- Carries the electronics of an outdoor robot, inside its sealed body, and lifts out with them. 200 a year.
- Datum: the tray's middle, x along the robot, y across.
- Floor supports: M4 at (±102, ±190). The floor itself lies 6.1 mm below the tray's underside, and the units' screws reach 2 mm into that gap.
- Boards: 100 x 110 at (-60, 0), holes 90 x 100 apart; 90 x 140 at (44, 0), holes 80 x 130 apart. Both stand 10 mm above the tray's underside, on M3.
- Units with two M3 screws each, spaced along x: 93 apart at x = -60, y = ±83 and ±139; at x = 44, 45 apart at y = -175, 85 at -114, 73 at 98, 67 at 147 and 69 at 183.
- Load: about 2 kg with the tray; bumps of 5 g.
- Only the upper side can be reached once it is in.

With access from above only, the units' 18 screws need threads in the tray itself. That sets the thickness: 3.04 mm of 5052 sheet holds six turns of M3. The boards stand on pressed-in standoffs, and four clearance holes meet the floor's supports.

The tray is a flat laser-cut plate of 224 x 400 mm, tapped afterwards. An opening under each board leaves a 14 mm rim and saves about 0.1 kg.

The openings make the middle the weakest section, with 90 mm of width left. Over a span of 380 mm, 22 N gives 22 x 380/8 = 1.0 N m and 1,045/139 = 7.5 MPa, or 38 at 5 g. That is far below yield, so I leave the tray flat; its sag in bumps is to be tested.

The model, in build123d:

```python
"""Tray. Here x = 0 is the robot's middle, so the brief's datum lies at x = -124; the underside is z = 0."""

from build123d import *

THICK = 3.04
CLEAR = {3: 3.4, 4: 4.5, 5: 5.5, 6: 6.6, 8: 9}
STANDOFF_D = {3: 4.2, 4: 7.1}
TRAY_X, TRAY_L, TRAY_W, TRAY_HOLES = -124, 224, 400, (204, 380)
TRAY_RIM = 14  # how far the tray reaches under each board's edge
BOARD_INSET = 5
DRIVER_X, UNIT_X = -184, -80  # the two rows of boards and units
BOARDS = {"Control board": ((DRIVER_X, 0), (100, 110)), "Power board": ((UNIT_X, 0), (90, 140))}  # middle, size
DRIVER_Y = {"left track": -139, "front brush": -83, "rear brush": 83, "right track": 139}
DRIVER_PLUGS = {"motor": -32, "encoder": -16, "brake": 0, "bus": 16, "supply": 32}
UNITS = {  # length, width, height, plugs along x
    "Motor driver": (84, 54, 26, DRIVER_PLUGS),
    "Navigation computer": (76, 84, 30, {"bus": -24, "aerial": 0}),
    "Stop receiver": (60, 28, 24, {"stub": -18, "loop": 18}),
    "Receiver": (64, 54, 22, {"bus": -20, "front": 0, "rear": 20}),
    "Inertial unit": (36, 30, 16, {"bus": 0}),
    "Contactor": (58, 36, 40, {"out": -18, "in": 0, "coil": 18}),
}
UNIT_PLACES = [
    *(("Motor driver", DRIVER_X, y) for y in DRIVER_Y.values()),
    ("Inertial unit", UNIT_X, -175), ("Navigation computer", UNIT_X, -114), ("Receiver", UNIT_X, 98), ("Contactor", UNIT_X, 147),
    ("Stop receiver", UNIT_X, 183),
]
UNIT_EAR = 9
CUT = Mode.SUBTRACT


def holes(d, spots):
    """Round holes in the open sketch."""
    with Locations(*spots):
        Circle(d / 2, mode=CUT)


def grid(size, middle=(0, 0)):
    return [(middle[0] + i * size[0] / 2, middle[1] + j * size[1] / 2) for i in (-1, 1) for j in (-1, 1)]


def board_holes(name, middle=None):
    place, (l, w) = BOARDS[name]
    return grid((l - 2 * BOARD_INSET, w - 2 * BOARD_INSET), middle or place)


def unit_holes(name, x=0, y=0):
    return [(x + s * (UNITS[name][0] + UNIT_EAR) / 2, y) for s in (-1, 1)]


with BuildPart() as tray:
    with BuildSketch():
        with Locations((TRAY_X, 0)):
            RectangleRounded(TRAY_L, TRAY_W, 5)
        for middle, (l, w) in BOARDS.values():
            with Locations(middle):
                RectangleRounded(l - 2 * TRAY_RIM, w - 2 * TRAY_RIM, 8, mode=CUT)
        holes(CLEAR[4], grid(TRAY_HOLES, (TRAY_X, 0)))
        holes(STANDOFF_D[3], [spot for name in BOARDS for spot in board_holes(name)])
        holes(3, [spot for unit in UNIT_PLACES for spot in unit_holes(*unit)])
    extrude(amount=THICK)

result = tray.part
```
